On a folding drone arm, this link holds the swinging tube in its open-sided cradle. Take the tube's centre as datum, y toward the open side, z up. The tube is eight-sided: its flat face at y = 23 is 22 mm high, between slopes of 45 degrees. The link swings open 108 degrees on a 5 mm pin at y = 0, z = -38, held in a lug 7 mm thick; the cradle's underside is at z = -30.7. An over-centre lever pulls it shut through a second 5 mm pin at y = 22, z = 38, where the lever's fork is 16.8 mm wide; as it passes centre, the lever draws the link in by a further 0.7 degrees. Braking torque of 30 N m, acting 50 mm from the arm's pivot, pushes the tube outward with 600 N. An adjustable rubber buffer, 13 mm across and 5 mm thick on an M6 stud 7 mm long, must press on the flat at z = 0 with that force, squeezed by 0.7 mm. It works outdoors in crop spray; 48,000 a year.

The link has to reach from under the cradle, round the tube, to the lever above. That C shape with a slot in its foot suits die casting in A380, with one slide for the slot; pin holes and thread are drilled and tapped afterwards.

It is 16 mm wide, to enter the lever's fork. The slot tapers from 9 mm and straddles the lug. Side pockets keep the walls even. The buffer sits in a 14 mm recess at y = 27.8, and its M6 thread runs through the back, so it is adjusted from outside with a key.

The weak section is at that thread. The buffer's 600 N puts 300 N on each pin, 38 mm away, and the metal beside the hole is 10 mm wide. With the back at y = 34 it would be, thinned by the draft, 5.9 mm thick on average. That would give about 195 MPa, over a fifth above the alloy's yield of roughly 160 MPa. Closing is worse: as the lever passes centre, the further 0.7 degrees squeeze the buffer 0.46 mm more, to 1.16 mm. That takes about 1000 N and would bring some 325 MPa, twice the yield. So the back stands 4 mm further out, at y = 38, and the M6 hole is drilled 11 mm deep to run through it. The metal is 9.9 mm thick and bears about 70 MPa at rest and 116 MPa as the lever passes centre. The buffer's stud ends 3.7 mm inside the back, where a key still reaches it. The preload and the closing must still be proved on first castings, as so thick a back may hold pores.

The part in build123d (millimetres):

```python
"""Hinge strap."""

import math
from collections import namedtuple
from functools import cache
from build123d import *

BOTH = (1, -1)
DRAFT = 1
PITCH = {3: 0.5, 4: 0.7, 5: 0.8, 6: 1, 8: 1.25}  # ISO metric coarse
Drilled = namedtuple("Drilled", "at along d depth kind", defaults=[""])  # kind: tap, blind tap, ream
LUG_T = 7
LUG_Z = 38
STRAP_W = 16
LEVER_Y = 22
PIN_D = 5
STRAP_FACE, STRAP_BACK = 23.6, 38  # the back bears the buffer's 1000 N as the lever passes centre
BUFFER_SEAT = 27.8
CUT = Mode.SUBTRACT
END, SIDE = Plane.YZ, Plane.XZ  # END: (y, z), along +x; SIDE: (x, z), along -y


def outline(corners):
    """A closed wire through corners (u, v) or (u, v, radius)."""
    points, runs = [Vector(c[0], c[1]) for c in corners], []
    for k, corner in enumerate(corners):
        here, radius = points[k], corner[2] if len(corner) > 2 else 0
        if radius <= 0:
            runs.append([here])
            continue
        back, on = (points[k - 1] - here).normalized(), (points[(k + 1) % len(points)] - here).normalized()
        half = math.acos(back.dot(on)) / 2
        reach = radius / math.tan(half)
        runs.append([here + back * reach, here + (back + on).normalized() * (radius / math.sin(half) - radius), here + on * reach])
    edges = []
    for run, following in zip(runs, runs[1:] + runs[:1]):
        if len(run) == 3:
            edges.append(Edge.make_three_point_arc(*run))
        if (following[0] - run[-1]).length > 1e-6:
            edges.append(Edge.make_line(run[-1], following[0]))
    return Wire(edges)


def sketch(corners, plane=Plane.XY, at=0):
    return plane.offset(at) * Face(outline(corners))


def inset(corners, by):
    """The same outline, every side moved in by that much."""
    points = [Vector(c[0], c[1]) for c in corners]
    hand = math.copysign(1, sum(a.cross(b).Z for a, b in zip(points, points[1:] + points[:1])))
    moved = []
    for k, corner in enumerate(corners):
        a, b = (points[k] - points[k - 1]).normalized(), (points[(k + 1) % len(points)] - points[k]).normalized()
        point = points[k] + Vector(-a.Y - b.Y, a.X + b.X) * (hand * by / (1 + a.dot(b)))
        radius = corner[2] if len(corner) > 2 else 0
        moved.append((point.X, point.Y, radius and max(radius - by * math.copysign(1, hand * a.cross(b).Z), 0.3)))
    return moved


def rect(u0, u1, v0, v1, radius=0):
    return [(u0, v0, radius), (u1, v0, radius), (u1, v1, radius), (u0, v1, radius)]


def lean(length, draft=DRAFT):
    return abs(length) * math.tan(math.radians(draft))


def pad(corners, start, end, draft=0, plane=Plane.XY, mode=Mode.ADD):
    """Extrudes an outline from start to end; with draft it narrows on the way."""
    if draft:
        loft([sketch(corners, plane, start), sketch(inset(corners, lean(end - start, draft)), plane, end)], ruled=True, mode=mode)
    else:
        extrude(sketch(corners, plane, start), amount=end - start, dir=plane.z_dir, mode=mode)


def ridge(corners, half, draft=DRAFT, plane=Plane.XY, mode=Mode.ADD):
    """Extrudes an outline to both sides of a parting plane, with draft."""
    small = inset(corners, lean(half, draft))
    loft([sketch(small, plane, -half), sketch(corners, plane), sketch(small, plane, half)], ruled=True, mode=mode)


def turned(profile, at=(0, 0), plane=Plane.XY, mode=Mode.ADD):
    """Revolves a profile of (radius, height) corners about the plane's normal."""
    origin = plane.from_local_coords((*at, 0))
    revolve(sketch(profile, Plane(origin, x_dir=plane.x_dir, z_dir=-plane.y_dir)), Axis(origin, plane.z_dir), mode=mode)


def peg(places, d, start, end, draft=0, plane=Plane.XY, mode=Mode.ADD):
    """Round bosses, or cored holes, of diameter d at start."""
    for at in places:
        turned([(0, start), (d / 2, start), (d / 2 - lean(end - start, draft), end), (0, end)], at, plane, mode)


def drill(holes):
    """Drilled holes. A thread is plain at its major diameter; under a blind one the drill goes three pitches on."""
    tools = []
    for hole in holes:
        r, profile = hole.d / 2, [(0, hole.depth)]
        if hole.kind == "blind tap":
            core, deep = r - PITCH[hole.d] / 2, hole.depth + 3 * PITCH[hole.d]
            profile = [(core, hole.depth), (core, deep), (0, deep + 0.6 * core)]
        section = sketch([(0, -0.5), (r, -0.5), (r, hole.depth), *profile], SIDE)
        tools.append(Plane(hole.at, z_dir=hole.along) * Solid.revolve(section, 360, Axis.Z))
    add(tools, mode=CUT)


def endwise(places, face, d, depth, kind=""):
    """Holes along -x, into the face at that x, at (y, z)."""
    return [Drilled((face, y, z), (-1, 0, 0), d, depth, kind) for y, z in places]


STRAP_OUTLINE = [(-6.5, -42, 3), (-4.2, -49.6, 1.2), (2, -44.5, 3), (15, -44.5, 14), (STRAP_BACK, -16, 14), (STRAP_BACK, 16, 14), (30, 29, 14), (30, 46.5, 1), (23, 44.5, 2), (15.5, 44.5, 6),
                 (16.4, 18.6, 1), (STRAP_FACE, 11.4, 3), (STRAP_FACE, 7, 0.6), (BUFFER_SEAT, 7, 0.4), (BUFFER_SEAT, -7, 0.4), (STRAP_FACE, -7, 0.6), (STRAP_FACE, -11.2, 3),
                 (14.4, -20.4, 1), (12, -31.5, 2), (-6.5, -31.5, 6)]
STRAP_HOLES = [*endwise([(0, -LUG_Z)], STRAP_W / 2, PIN_D + 0.1, STRAP_W + 1), *endwise([(LEVER_Y, LUG_Z)], STRAP_W / 2, PIN_D, STRAP_W + 1),
               Drilled((0, STRAP_BACK, 0), (0, -1, 0), 6, 11, "tap")]
STRAP_SLOT = rect(-LUG_T / 2 - 1, LUG_T / 2 + 1, -12, 10)


@cache
def strap_slot():
    with BuildPart() as slot:
        pad(STRAP_SLOT, -50, -28, 2.2)
    return slot.part


@cache
def make_hinge_strap(raw=False):
    with BuildPart() as strap:
        ridge(STRAP_OUTLINE, STRAP_W / 2, 1.5, END)
        for x in BOTH:  # pockets keep the walls even
            pad([(15, -38, 1.2), (STRAP_BACK - 3.4, -15, 1.2), (STRAP_BACK - 3.4, -8.5, 1.2), (17.2, -21.5, 1.2)], x * STRAP_W / 2, x * 2, 3, END, CUT)
            pad([(19, 20, 1.5), (STRAP_BACK - 4, 12.5, 1.2), (26.4, 31, 1.5), (18.6, 31, 1.5)], x * STRAP_W / 2, x * 2, 3, END, CUT)
        add(strap_slot(), mode=CUT)
        if raw:
            for x in BOTH:
                peg([(LEVER_Y, LUG_Z)], PIN_D - 0.7, x * STRAP_W / 2, 0, 3, END, CUT)
        else:
            drill(STRAP_HOLES)
    return strap.part


result = make_hinge_strap()
```
